Needed: 20,000 shelves a year, each carrying the shaft end of a small motor inside a wooden walking toy. A worm on the shaft drives a gear just below and ahead.

Datum: the motor's axis, at its front face, which rests on the shelf.
- Side walls 20.6 mm apart inside, 2.5 mm thick; slots 8 × 2.6 mm centred 3.05 mm behind the axis.
- Motor boss: 6.15 mm diameter, 1.7 mm long, to be centred without play.
- Worm: 6 mm diameter, starting 4.7 mm below the face.
- Gear: 13 mm outer radius, centre 15 mm ahead and 11.7 mm below.
- Back plate 11 mm behind.
- Two 1 mm leads pass down 9.6 mm behind the axis, 5.5 mm to each side, and must stay off the worm.
- Worm thrust up to 4 N, either way. A second plate, 25 mm above the face, holds the motor down.

The gear decides the front edge. With 2.5 mm plywood, which fits the wall slots, the lower front corner is nearest to the teeth. Stopping the plate 4.9 mm ahead of the axis leaves about 0.7 mm there, and 1.7 mm of wood in front of the boss hole.

The plate is laser cut, so the centring can be cut in as well. The hole is 6.45 mm across, with three nibs a third of a turn apart that reach 0.04 mm into the boss's circle. Pushing the motor in crushes them and takes out the play. The 8 mm tabs fill their slots lengthwise for the same reason.

Two notches 1.2 mm wide in the rear edge hold the leads away from the worm. Thrust is no problem. Upward, the plate above the motor takes it. Downward, 4 N at mid-span is 23 N mm, and the 9.45 mm of wood left beside the hole sees 2.3 MPa.

The model, in build123d:

```python
"""Lower motor plate. Sketched in x, across from the middle, and v, back from the gear's centre, so the motor's axis is at v = 15. The motor's face rests on the upper side, z = 2.5. It centres the motor's boss and takes the worm's thrust; its notches keep the leads off the worm."""

from build123d import *

PLY = 2.5
TAB = 8
LEAD_IN = 0.3
BODY_INNER = 20.6
BODY_BACK = 26
MODULE = 0.5
TEETH = 50
WORM_D = 6
WORM_V = MODULE * TEETH / 2 + WORM_D / 2 - MODULE  # the play of the gear's shaft opens the mesh by 0.1, for a contact ratio of 1.67
MOTOR_BOSS_D = 6.15
SEAT_PLAY, NIB_R, NIB_CRUSH = 0.15, 1, 0.04  # nibs in the plates' holes are crushed by the bosses, so the motor has no play
LOWER_PLATE_FRONT = 10.1  # clears the gear
LOWER_TAB_V = (LOWER_PLATE_FRONT + BODY_BACK) / 2
SIDE_OUT = BODY_INNER / 2 + PLY
LEAD_X, LEAD_V, LEAD_NOTCH = 5.5, 24.6, 1.2  # the motor's leads pass the lower plate here


def both(x, y):
    return [(-x, y), (x, y)]


def seat_sketch(d, first, nibs):
    """The hole for a motor's boss, with nibs a third of a turn apart."""
    with BuildSketch() as seat:
        Circle(d / 2 + SEAT_PLAY)
        with PolarLocations(d / 2 - NIB_CRUSH + NIB_R, nibs, first, 120 * nibs):
            Circle(NIB_R, mode=Mode.SUBTRACT)
    return seat.sketch


with BuildPart() as plate:
    with BuildSketch():
        with Locations((0, LOWER_TAB_V)):
            Rectangle(BODY_INNER, BODY_BACK - LOWER_PLATE_FRONT)
            RectangleRounded(2 * SIDE_OUT, TAB, LEAD_IN)
        with Locations((0, WORM_V)):
            add(seat_sketch(MOTOR_BOSS_D, 90, 3), mode=Mode.SUBTRACT)  # a push fit on the 130 motor's front boss
        with Locations(*both(LEAD_X, BODY_BACK)):
            SlotCenterToCenter(2 * (BODY_BACK - LEAD_V), LEAD_NOTCH, rotation=90, mode=Mode.SUBTRACT)
    extrude(amount=PLY)

result = plate.part
```
